- Job: close the underside of a small tracked robot's chassis, keep hair out of the gears and slide over rug edges.
- Datum: floor z = 0, robot's middle x = y = 0, y fore and aft.
- Chassis tub: 30.8 mm wide, 64.6 mm long. Its lower edge is flat at z = 5.8 to y = ±19, then curves up with a 17 mm radius. Screw bosses end at (0, ±24), z = 12. Inside, pads on the side walls stand in to x = ±13.35, from y = ±11.8 to at least ±22.8.
- Tracks run from x = ±17.2 outward.
- Two gears, 5.75 mm in tip radius, turn about z = 12 in opposite corners: one at x = 9.1 to 12.6, y = 17.3, the other the same turned half round. Their axles, 4 mm thick, run right across the tub.
- A steel stack sits above, underside z = 6.4, ends at y = ±14.7. Its lowest 2 mm must not slide fore and aft. Two screw heads, 3.8 mm across, hang from it at x = ±7, down to z = 4.75.
- Keep at least 2.5 mm above the floor.
- 60,000 a year, indoors.

There is little height to share: the gears come down to z = 6.25 and the floor needs its gap. I mould a 1.5 mm ABS skin that follows the tub's edge, which leaves the gears 0.45 mm.

Eight ribs run fore and aft underneath, down to z = 3. They stiffen the thin skin and give a rug edge runners to slide on. Toward both ends they curve up.

The heads of the steel stack's screws reach below the skin's inner face. Two dimples take them, with 0.6 mm to spare and about 1 mm of plastic below.

The cover's own screws sit in cups that rise to the bosses at z = 12, so their heads stay off the floor. Two inner ribs, 2.8 mm high, stand just over 0.2 mm from the foot of the stack and stop it there. Everything draws up or down, so the mould needs no slides.

CAD program (CadQuery, mm):

```python
"""Belly cover."""

from math import radians, tan
import cadquery as cq

SEAM_Z = 40  # height of the centre of the ball that curves the outer ribs up at their ends
DRAFT = 0.75
GEAR_X = 9.1
THIN = 1.4  # walls of the inner mouldings
TUB_X, TUB_Y, TUB_LOW = 15.4, 32.3, 5.8
BELLY_FLAT, BELLY_R, BELLY_T = 19, 17, 1.5
BELLY_RIBS, RIB_PITCH, RIB_W, RIB_Z, RIB_BALL = 8, 4.2, 1.6, 3, 46.3
BELLY_SCREW_Y, BELLY_SCREW_Z = 24, 12
BALLAST_Z = 6.4
BALLAST_SCREW_X = 7
BALLAST_STOP = 14.9
HEAD_H = 1.65
CLEAR = 2.4
CBORE = 4.4
CENTRE = (0, 0, SEAM_Z)


def post(d, tip, root, draft=DRAFT):
    """A boss or a cored hole, d across at its tip, growing toward its root."""
    tip = cq.Vector(tip)
    way = cq.Vector(root) - tip
    h = way.Length
    if draft:
        solid = cq.Solid.makeCone(d / 2, d / 2 + h * tan(radians(draft)), h, tip, way)
    else:
        solid = cq.Solid.makeCylinder(d / 2, h, tip, way)
    return cq.Workplane(obj=solid)


def rib(x0, x1, y0, y1, tip, root, draft=DRAFT):
    """A wall or pocket along z with that outline at its tip, growing toward its root."""
    h, way = abs(root - tip), 1 if root > tip else -1
    g = h * tan(radians(draft))
    plane = cq.Plane(origin=(x0, y1 if way > 0 else y0, tip), xDir=(1, 0, 0), normal=(0, -way, 0))
    return cq.Workplane(plane).wedge(
        x1 - x0, h, y1 - y0, -g, -g, x1 - x0 + g, y1 - y0 + g, centered=False
    )


def belly_line(lift, half_width, top=60):
    """All above the belly cover's inside, lifted by so much: flat between the axles, curving up at both ends."""
    return (
        cq.Workplane("XY", origin=(0, 0, TUB_LOW + lift))
        .box(2 * half_width, 2 * (BELLY_FLAT + BELLY_R - lift), top, centered=(True, True, False))
        .edges("|X and <Z")
        .fillet(BELLY_R - lift)
    )


cover = cq.Workplane("XY")
for k in range(BELLY_RIBS):
    x = (k - (BELLY_RIBS - 1) / 2) * RIB_PITCH
    cover = cover.union(rib(x - RIB_W / 2, x + RIB_W / 2, -TUB_Y, TUB_Y, RIB_Z, 14, 5))

cover = (
    cover.intersect(cq.Workplane("YZ", origin=CENTRE).sphere(RIB_BALL))
    .intersect(rib(0.15 - TUB_X, TUB_X - 0.15, -40, 40, RIB_Z - 1, 13))
    .union(belly_line(-BELLY_T, TUB_X))
    .cut(belly_line(0, 60))
    .intersect(rib(-20, 20, -TUB_Y, TUB_Y, TUB_LOW - 3, 14))
)

for y in (BELLY_SCREW_Y, -BELLY_SCREW_Y):  # screw cups
    cup = post(CBORE + 2.4, (0, y, BELLY_SCREW_Z), (0, y, 0)).intersect(belly_line(-0.7, TUB_X))
    cover = (
        cover.union(cup)
        .cut(post(CBORE, (0, y, BELLY_SCREW_Z - THIN), (0, y, 0)))
        .cut(post(CLEAR, (0, y, BELLY_SCREW_Z), (0, y, 0), 0))
    )

for x in (BALLAST_SCREW_X, -BALLAST_SCREW_X):  # dimples for the heads of the ballast's screws
    cover = cover.union(post(CBORE + 2.4, (x, 0, RIB_Z + 0.1), (x, 0, TUB_LOW - 0.5))).cut(
        post(CBORE, (x, 0, TUB_LOW - HEAD_H), (x, 0, BALLAST_Z))
    )

# ribs that stop the ballast; their ends locate the cover in the chassis
stop = rib(-13, GEAR_X - 1.2, BALLAST_STOP + 0.05, BALLAST_STOP + THIN, TUB_LOW + 2.8, TUB_LOW)
cover = cover.union(stop).union(stop.rotate((0, 0, 0), (0, 0, 1), 180))

result = cover
```
